Rain must not get in above or below the two doors of a substation's transformer room. Each leaf gets one strip along its top and one along its foot, all four alike.

The front faces of the shut leaf and of the frame lie in one plane, with a gap of 8 between them. The strip sits on the leaf, bridges the gap and reaches 20 onto the frame. The leaf's edge is rounded with a radius of 6, the frame's with up to 10.

Measured from the middle of the doorway, upright seals end the strip's room at 22 and at 851. They are 5 thick, and the strip should meet them without a step. Between 129 and 225 a lock rod's bracket is riveted to the leaf, at its top and at its foot; the bracket's feet are 3 thick and end 7.5 from the leaf's edge.

It must seal each time the door is pushed shut and let go freely when it opens. Sun, rain and −25 to +50 °C for years; the room is to be IP33. Yearly number: 480.

The section is the same all along, so the strip is extruded and cut to length. EPDM stands sun and ozone and is still flexible at −25 °C.

It is 44 wide: 20 on the frame, 8 over the gap and 16 on the leaf. Of those 16, 10 lie on flat steel beyond the rounded edge, and there the strip is glued. Glue needs no holes, through which water could creep. The strip is 5 thick, like the upright seals, and 829 long, so that its square ends butt against them.

Past the lock rod's bracket the strip needs 16 of the leaf and finds 7.5, so the two would overlap by 8.5. A notch in the strip would leave only 1.5 of the 10 for glue there. The bracket's designer is therefore asked to cut the bracket from 135 to 115 high, 10 off each end. It then ends 17.5 from the leaf's edge and clears the strip by 1.5, and its rivets, at half its height, stay where they are. Without that cut the strip does not fit.

A flat lip would touch the frame only here and there. Two ribs, 1 high, run along its underside, 4 and 11 from its free edge, but the lip bends far more easily than a rib is squeezed. The shut door lifts it by 1 at the inner rib, 23 beyond the glue, and so by 1 + 7 × 1.5 / 23 = 1.5 at the outer one. The strip thus presses along one line only, and the outer rib stands 0.5 off the frame and merely breaks the spray. With 5 N/mm² for the rubber's modulus, the inner rib presses with 3 × 5 × (5³ / 12) × 1 / 23³ = 0.013 N/mm, or 13 N per metre. Whether that is enough for IP33, a spray test on the hung doors must show. The inner one bears 9 from the frame's edge, where the rounding has almost run out.

The front edges are bevelled by 1.

The model, in OpenSCAD:

```openscad
// Bay cross seal, drawn about its own middle, which lies 436.5 from the middle of the doorway; +v points into the room.

$fn = 96;

BAY_W = 1750;
SEAL_W = 44;
SEAL_T = 5;
SEAL_LAP = 20;  // the lip lies SEAL_LAP on the frame
SEAL_RIB = 1;

// The foot (-u) is glued on the leaf's face v = 0; of the two ribs under the lip, the inner one presses on the frame.
module seal_section() {
    u = SEAL_W / 2;
    ribs = [
        for (inset = [4, 11], p = [[2, 0], [0.8, SEAL_RIB], [-0.8, SEAL_RIB], [-2, 0]])
            [u - inset + p[0], p[1]]
    ];
    polygon(concat(
        [[-u, 0], [-u, 1 - SEAL_T], [1 - u, -SEAL_T], [u - 1, -SEAL_T], [u, 1 - SEAL_T], [u, 0]],
        ribs
    ));
}

// A length of extrusion along z.
module profile(long) {
    linear_extrude(height = long, center = true)
        children();
}

profile(BAY_W / 2 + SEAL_LAP - 1.5 * SEAL_W)
    seal_section();
```
